- Two of these run front to rear under the floor sheet of a battery cabinet, one at each side, and pass its weight to feet and castors.
- Datum: middle of the mounting face for the castors; x toward the cabinet's outside, y lengthwise, z up, mm.
- The floor sheet's underside is at z 20, welded on. Its skirts leave y ±448 and x up to 69.
- Feet: M12 studs at x 23, y ±405, each in a tapped plate 50 square that is welded under the mounting face. A stud can rise 22 above that face, into a hole of 13.5 that the floor sheet has over each foot. 985 kg complete gives 985 × 9.81 / 4 = 2.4 kN a foot.
- Castors: plates 63.5 × 92 centred at x 15, y ±290, held by M6 screws on 44.5 × 73 from below. They roll the cabinet without batteries, 249 kg, so 0.6 kN each.
- Indoors, up to 95% humidity.
- 2,000 a year.

Feet and castors need a firm, flat seat 20 mm below a floor sheet. A channel folded from 3 mm S235 gives it: the web lies below as the seat, and the two flanges stand up to the sheet. Once welded, channel and sheet form a closed box, which is much stiffer than either alone. It is powder coated with the frame.

The width of 110 follows from the foot plate. That reaches x 23 + 25 = 48, and the web is flat as far as 55 − 6 = 49, where the bend begins. The castor plate ends at 46.75 and fits too. With a length of 886, 5 mm stay free at each end between the skirts.

The castor screws can't have nuts, because the box is closed. Their holes are therefore drawn 2.5 mm upward and tapped, for 5.5 mm of M6 thread. Holes of 13.5 clear the M12 studs.

All holes are symmetrical front to rear, so one part serves both sides when turned round.

The model, in CadQuery:

```python
"""Base channel."""

import cadquery as cq

M3, M4, M5, M6, M8, M10, M12 = 3, 4, 5, 6, 8, 10, 12
CLEAR = {M3: 3.4, M4: 4.5, M5: 5.5, M6: 6.6, M8: 9, M10: 11, M12: 13.5}  # ISO 273 medium
HIGH_COLLAR_H = 2.5
BASE_T = 3
SILL_X, SILL_W, SILL_H, SILL_L = 220, 110, 20, 886  # channels under the deck
FOOT_X = 243
FOOT_Y = 405
CASTOR_X, CASTOR_Y = 235, 290
CASTOR_HOLES = (44.5, 73)
SIGNS = (-1, 1)

castor_spots = [
    (CASTOR_X - SILL_X + u * CASTOR_HOLES[0] / 2, s * CASTOR_Y + v * CASTOR_HOLES[1] / 2)
    for s in SIGNS
    for v in SIGNS
    for u in SIGNS
]

# Bent sheet: the inside radius equals the sheet thickness
inside = (
    cq.Workplane("XY", origin=(0, 0, BASE_T))
    .box(SILL_W - 2 * BASE_T, SILL_L, SILL_H - BASE_T, centered=(True, True, False))
    .edges("|Y and <Z")
    .fillet(BASE_T)
)
channel = (
    cq.Workplane("XY")
    .box(SILL_W, SILL_L, SILL_H, centered=(True, True, False))
    .edges("|Y and <Z")
    .fillet(2 * BASE_T)
    .cut(inside)
)

foot_holes = (
    cq.Workplane("XY")
    .pushPoints([(FOOT_X - SILL_X, s * FOOT_Y) for s in SIGNS])
    .circle(CLEAR[M12] / 2)
    .extrude(BASE_T)
)

# Extruded, tapped holes in a sheet; they rise from its upper face
collars = (
    cq.Workplane("XY", origin=(0, 0, BASE_T))
    .pushPoints(castor_spots)
    .circle((M6 + BASE_T) / 2)
    .extrude(HIGH_COLLAR_H)
)
castor_holes = (
    cq.Workplane("XY")
    .pushPoints(castor_spots)
    .circle(M6 / 2)
    .extrude(BASE_T + HIGH_COLLAR_H)
)

result = channel.cut(foot_holes).union(collars).cut(castor_holes)
```
